The lid of a pallet shuttle ends in an upright apron, 5 mm thick, that gets pushed when the shuttle meets an end stop. Design a brace between the two; both are steel. The datum is the corner between the apron's inner face and the lid's underside. The apron has a slot for the brace, 5.4 mm wide and 12.4 mm high, centred 31 mm below the lid. The frame's end plate stands 7 to 12 mm behind the apron. It has a notch 14 mm wide for the brace, whose floor is 41 mm below the lid when the lid is down. Reckon with 1.1 kN pushing inward at the slot. We use 600 a year, in dry halls.

A flat 5 mm plate of S355 is enough, cut by laser, welded in and coated with the lid.

It runs 45 mm along the lid. The push acts 31 mm below that seam: 1.1 kN × 31 mm = 34 N·m, over 5 × 45² / 6 = 1,690 mm³, or 20 MPa.

A tab 12 mm high locates it in the apron's slot, so the welder needs no other gauge. The tab ends 0.6 mm below the apron's outer face, which leaves a shallow bed for the weld.

It is 37 mm deep, so it clears the notch's floor by 4 mm with the lid down, and at 5 mm thick it has 4.5 mm free on each side. The lower edge slopes up toward the inner end, where the plate carries little.

The model, in FreeCAD:

```python
"""Gusset. Braces the apron against the lid; its tab shows in the apron's face.

The origin lies on the apron's inner face, 37 mm below the lid's underside and midway through the plate; y runs inward, z up.
"""

import FreeCAD as App
import Part
from FreeCAD import Vector

LID_T = 5
CHANNEL_TOP = 158
APRON_T = 5
GUSSET_L = 45
GUSSET_Z = 116
TAB_H = 12

high = CHANNEL_TOP - LID_T - GUSSET_Z
corners = [
    (0.6 - APRON_T, 0),
    (12, 0),
    (GUSSET_L, high - 10),
    (GUSSET_L, high),
    (0, high),
    (0, TAB_H),
    (0.6 - APRON_T, TAB_H),
]
points = [Vector(-APRON_T / 2, y, z) for y, z in corners]
profile = Part.Face(Part.makePolygon(points + points[:1]))
gusset = profile.extrude(Vector(APRON_T, 0, 0))

# Round both ends of the sloping edge
rounded = [Vector(0, 12, 0), Vector(0, GUSSET_L, high - 10)]
edges = [e for e in gusset.Edges if any(e.CenterOfMass.distanceToPoint(p) < 1e-3 for p in rounded)]
gusset = gusset.makeFillet(5, edges)

result = gusset
Part.show(result)
```
